Each time a vacuum circuit breaker opens, 10,000 times in its life, a crank swings up against a bought shock absorber, which takes 40 J over 14 mm. We need the bracket that holds this absorber upright on a welded steel rib, 3,000 a year. The absorber's axis lies 39 out from the rib's face and 20 behind the rib's front edge; its body is threaded M20 x 1.5 from 14 to 90 above the crank's highest point and is locked by a nut on top, while the rib ends 54 above that point and the frame's side wall stands 62 out from the rib.

The absorber pushes up with 40 J / 0.014 m = 2.9 kN on average, 39 from the rib. That makes 111 N m at the weld, so I use a plain block rather than folded sheet: flat bar sawn to 55 long, 32 wide and 20 high, in S235, which welds readily.

At the weld the section modulus is 32 x 20² / 6 = 2,133 mm³, which gives 52 MPa. Even a peak of twice the average stays near 105, far below the yield of 235.

The width of 32 leaves 6 of steel either side of the thread and 4 to the rib's front edge for the weld. The block ends 7 short of the side wall. Its 20 mm height gives 13 turns of thread, in which the absorber can be set up or down before the nut locks it.

The hole is drilled and tapped before the block is welded on: in the finished frame the roof lies 245 above the block and the floor 165 below it, both closed there, and no drill spindle gets in line. The welding jig holds the block by its thread, in line with the crank. The absorber's nose is 15 across, but its edge is rounded by 2, which leaves a flat of 11 over a crank 10 thick. So weld distortion may shift the nose only 0.5 either way before it no longer bears on the crank's full thickness; at 2.5 it still bears on about 8 of the 10.

The model, in FreeCAD:

```python
"""Damper block.

The absorber's axis is the z axis, and z = 0 is the block's underside, 26 above the crank's highest point.
The rib's face lies toward -y, its front edge toward -x.
"""

import FreeCAD as App
import Part
from FreeCAD import Vector

RIB_Y = 229
SIDE_CRANK_Y = 272
DAMPER_D = 20
DAMPER_BLOCK = (222, 20)
PLATE_T = 8

y0 = RIB_Y + PLATE_T / 2 - SIDE_CRANK_Y
block = Part.makeBox(32, 16 - y0, DAMPER_BLOCK[1], Vector(-16, y0, 0))
hole = Part.makeCylinder(DAMPER_D / 2, DAMPER_BLOCK[1] + 2, Vector(0, 0, -1))

result = block.cut(hole)
Part.show(result)
```
